We need the member that carries the rear hood frame out from the chassis of a field robot, one on each side.

Measure from the robot's centre plane. The chassis rail's outer face is at 185.4 mm; the rail is 76.2 mm high. The inner face of an upright hood post is at 545.3 mm. The post is a 31.75 mm square tube, and its lower end is 21 mm below the rail's mid-height. Your member joins the two at the rail's mid-height, square to both. Rail and post are of steel.

Allow 1 kN downward at the post's centre line, 376 mm from the rail. That covers the hood's share on rough ground and somebody leaning on it. It gets wet and muddy. Forty a year.

This is a short cantilever between two flat faces, so a straight tube with square ends does the job. Its length is the gap itself: 545.3 − 185.4 = 359.9 mm.

I take S355 box tube, 31.75 mm square with a 3.2 mm wall. It has the same width as the post, so the side faces line up. Set at the rail's mid-height, it ends 5 mm above the post's lower end, which leaves room for the weld underneath.

The load gives 1,000 N × 376 mm = 376 Nm at the rail. The section modulus is about 2,900 mm³, so the stress is about 130 MPa, little more than a third of yield.

At forty a year it is sawn from stock. It needs no holes, and the welds close both ends against water.

The part in OpenSCAD (millimetres):

```openscad
// Outrigger.

$fn = 96;

RAIL = [50.8, 76.2, 4.76];
BOX32 = [31.75, 31.75, 3.2];
RIVET_HEAD = 1.5;
RAIL_Y = 160;
HOOD_Y = 578.5;
FRAME_Y = HOOD_Y - RIVET_HEAD;

module rounded_rectangle(w, h, r) {
    offset(r = r)
        square([w - 2 * r, h - 2 * r], center = true);
}

// A box tube along x.
module tube(section, start, end) {
    w = section[0];
    h = section[1];
    wall = section[2];

    translate([start, 0, 0])
        rotate([90, 0, 90])
            linear_extrude(height = end - start)
                difference() {
                    rounded_rectangle(w, h, 1.5 * wall);
                    rounded_rectangle(w - 2 * wall, h - 2 * wall, 0.5 * wall);
                }
}

tube(BOX32, RAIL_Y + RAIL[0] / 2, FRAME_Y - BOX32[0]);
```
